This housing carries a driven wheel's axle and joins it to the vehicle and the gearbox. Measure inward from the wheel's middle.

The axle runs in two tapered bearings, 50 × 80 × 20, set between its shoulder at 48 mm and a lock nut at 112 mm that is 70 across and 14 thick. A 56 × 80 × 8 seal goes outside them. The wheel's bolts end at 34 mm on a 48 mm radius, and its rim ends at 88. The vehicle's 20 mm steel cheek faces the wheel at 122 mm, with a 152 mm seat and six M10 threads on a 174 mm circle. The gearbox face is at 132 mm, with a 90 mm spigot and four M8 threads on a 130 mm circle.

The wheel brings 6.25 kN, up to 55 mm outside its middle, and 1.2 kN of side thrust at 155 mm radius; at a standstill it can bring 11.2 kN, without thrust. Dry, indoors; 120 a year.

Everything here is concentric, so it is one turned part of C45.

The nose starts at 38 mm, 4 mm clear of the wheel's bolts. From there an 80 mm seat takes the seal and outer bearing. A 72 mm shoulder from 68 to 92 mm keeps the cups apart, and the inner bearing is pressed in from the other end. Both seats are 0.04 mm under size for the press fit. Behind them a 90 mm bore clears the lock nut and centres the gearbox.

The barrel is 100 mm outside. At the flange the standstill load bends it with 11.2 × 163 = 1,830 N m; over an 80 mm bore that is 32 MPa.

The flange is 196 mm across and 14 mm thick. Its six screws share 2.0 kN m, about 7.6 kN on the worst. The spigot is 0.3 mm smaller than the cheek's seat, since a welded cheek can be slightly out of round.

The part in CadQuery (millimetres):

```python
"""Bearing housing. z = 0 is the wheel's middle, and inward is -z."""

import cadquery as cq

CLEAR = {3: 3.4, 4: 4.5, 5: 5.5, 6: 6.6, 8: 9, 10: 11, 12: 13.5, 16: 17.5}  # ISO 273 clearance holes
LEAD_IN = 0.5
PRESS = 0.04
BEARING_D = 80
BEARING_W = 20
NOSE = -38
OUTER_BEARING = -68
INNER_BEARING = -112
HOUSING_D, FLANGE_D, FLANGE_T, FLANGE_FACE, PILOT_D, GEAR_FACE, GEAR_PILOT = 100, 196, 14, -122, 152, -132, 90
MOUNT_SCREWS, GEAR_SCREWS = (87, 30, 360, 6), (65, 45, 360, 4)  # radius, start angle, sweep, count


def bore(d, z0, z1, screws):
    """Round holes along z, on a bolt circle."""
    return cq.Workplane("XY", origin=(0, 0, z0)).polarArray(*screws).circle(d / 2).extrude(z1 - z0)


def turned(*profile):
    """Revolves corners (diameter, z) about z; a third number chamfers that corner."""
    corner, outline = [cq.Vector(p[0] / 2, p[1]) for p in profile], []
    for k, p in enumerate(profile):
        sides = (corner[k - 1], corner[(k + 1) % len(corner)])
        outline += [corner[k] + (side - corner[k]).normalized() * p[2] for side in sides] if len(p) > 2 else [corner[k]]
    return cq.Workplane("XZ").polyline([(v.x, v.y) for v in outline]).close().revolve(360, (0, 0, 0), (0, 1, 0))


def make_bearing_housing():
    front, back, seat = OUTER_BEARING, INNER_BEARING + BEARING_W, BEARING_D - PRESS
    pilot = PILOT_D - 0.3  # the cheek is welded after its seat is milled
    housing = turned(
        (seat, NOSE, 1), (HOUSING_D, NOSE, 1), (HOUSING_D, FLANGE_FACE + FLANGE_T, 3), (FLANGE_D, FLANGE_FACE + FLANGE_T, 1),
        (FLANGE_D, FLANGE_FACE), (pilot, FLANGE_FACE), (pilot, GEAR_FACE, 1), (GEAR_PILOT, GEAR_FACE, LEAD_IN),
        (GEAR_PILOT, INNER_BEARING), (seat, INNER_BEARING, LEAD_IN), (seat, back), (BEARING_D - 8, back), (BEARING_D - 8, front), (seat, front))
    return (
        housing
        .cut(bore(CLEAR[10], FLANGE_FACE, FLANGE_FACE + FLANGE_T, MOUNT_SCREWS))
        .cut(bore(CLEAR[8], GEAR_FACE, FLANGE_FACE + FLANGE_T, GEAR_SCREWS))
    )


result = make_bearing_housing()
```
